- Scissor link for a two-stage toy lift. Eight per lift make 400,000 a year.
- Each link joins two end pivots and crosses its partner halfway between them.
- End pivots, lowered: 47.6 mm apart along the base and 21 mm in height. Raised: 32.1 and 40.9 mm.
- All pivots are 2 mm steel pins or shafts, and the link must turn freely on them.
- Links lie face to face. The end pivots run 7 mm from the base or deck, which the link must not touch.
- Worst load: 14 N across one end, when a child presses hard while the deck is blocked.
- Half of the links' weight is lifted, and lifting force is scarce. Splashes of water are normal.

Both positions give the same pitch: √(47.6² + 21²) = 52 mm between end holes, with the third hole in the middle.

I cut the link from 2 mm plywood by laser, which places all three holes in one pass. They are 2.15 mm for the 2 mm pins, free enough to turn without much added lean.

The width is 8 mm with fully round ends. An end then reaches 4 mm from its pivot and clears the base by 3 mm at any angle. The weakest section is at the middle hole. There 14 N on a 26 mm arm gives 364 N·mm, and with a section modulus of 21 mm³ the stress is about 17 MPa, which light plywood should carry along its face grain. A wider link would only add weight to lift.

The shape is symmetrical, so a child cannot fit it the wrong way round.

The model, in CadQuery:

```python
"""Link."""

import cadquery as cq

T = 2  # sheet thickness
PIVOT_HOLE = 2.15
LINK_PITCH, LINK_W = 52, 8

result = (
    cq.Workplane("XY")
    .slot2D(LINK_PITCH + LINK_W, LINK_W)
    .pushPoints([(-LINK_PITCH / 2, 0), (0, 0), (LINK_PITCH / 2, 0)])
    .circle(PIVOT_HOLE / 2)
    .extrude(T / 2, both=True)
)
```
